This shaft carries a glass lifter's turning frame on its hub. All distances are from the hub disc's back face.

Toward the front come the disc, 15 mm thick with a 25 mm bore, a 3 mm washer and an M20 x 1.5 lock nut about 24 mm high, tightened to 200 N m. Two 6 mm spring pins, 29 mm either side of the axis, stop the shaft turning in the disc.

Toward the back, two 40 mm bore bearings sit at 11 to 29 mm and 59 to 77 mm with a spacer between them, held by an M40 x 1.5 nut 11 mm wide. The shaft goes in from behind with its bearings on, through a 72 mm throat.

With the pane upright the rear bearing puts 9.8 kN on the shaft and the front one 5.4 kN the other way. Flat, the pull is 5.4 kN along the axis. Yearly need: 300.

Bending stress peaks at the shoulder in front of the front bearing: 9.8 kN x 57 mm less 5.4 kN x 9 mm is 0.51 kN m, or 81 MPa in a 40 mm shaft. 42CrMo4 bar leaves ample margin there, at a sharp step.

A 70 mm flange, 8 mm thick, bears on the disc and still passes the 72 mm throat. The nut clamps it with roughly 50 kN. Tipping the flange over its edge would take 1.75 kN m, three times the 0.56 kN m at that face. The pins' holes go right through the flange, just outside the 50 mm bearing shoulder.

Both seats are 40.01 mm for a press fit. The waist between them is 39.8 mm and the rear thread 39.9 mm, so the front bearing needs pressing only over the two seats. Thread, seats, shoulder and flange are turned in one chucking, which keeps the seats in line.

CAD program (CadQuery, mm):

```python
"""Spindle. Z runs along its axis toward the front; the hub disc's back face is at z = 116 (DISC_H)."""

import cadquery as cq

DISC_T = 15
DISC_H = 116
DISC_FACE = DISC_H + DISC_T
PILOT_D = 25
NOSE_THREAD = 20
NOSE_L = 29
DOWEL_D = 6
DOWELS_AT = [(-29, 0), (29, 0)]
BEARING_BORE = 40
BEARING_W = 18
JOURNAL_D = BEARING_BORE + 0.01
REAR_BEARING_H, FRONT_BEARING_H = 39, 87
SPACER_H = REAR_BEARING_H + BEARING_W
SEAT_H = FRONT_BEARING_H + BEARING_W
SPINDLE_H, FLANGE_T = 26, 8
SHAFT_CREST, SHAFT_RELIEF, WAIST_D = 39.9, (37.7, REAR_BEARING_H - 2, REAR_BEARING_H + 1), 39.8  # M40 x 1.5 - 6g and the waist pass the bearings freely


def stepped(start, *steps, lead=0.5):
    """Outline (radius, z) of a turned face from steps of (diameter, where it ends), chamfered at both ends; a bore takes a negative lead."""
    points, z = [], start
    for d, end in steps:
        points += [(d / 2, z), (d / 2, end)]
        z = end
    first, last = points[0][0], points[-1][0]
    return [(first - lead, start), (first, start + abs(lead)), *points[1:-1], (last, z - abs(lead)), (last - lead, z)]


SPINDLE = stepped(SPINDLE_H, (SHAFT_CREST, SHAFT_RELIEF[1]), SHAFT_RELIEF[::2], (JOURNAL_D, SPACER_H), (WAIST_D, FRONT_BEARING_H), (JOURNAL_D, SEAT_H),
                  (50, DISC_H - FLANGE_T), (70, DISC_H), (PILOT_D - 0.04, DISC_FACE - 1), (NOSE_THREAD, DISC_FACE + NOSE_L), lead=1)

spindle = (
    cq.Workplane("XZ")
    .polyline([(0, SPINDLE_H), *SPINDLE, (0, DISC_FACE + NOSE_L)])
    .close()
    .revolve(360, (0, 0, 0), (0, 1, 0))
    .copyWorkplane(cq.Workplane("XY", origin=(0, 0, DISC_H)))
    .pushPoints(DOWELS_AT)
    .hole(DOWEL_D)
)

result = spindle
```
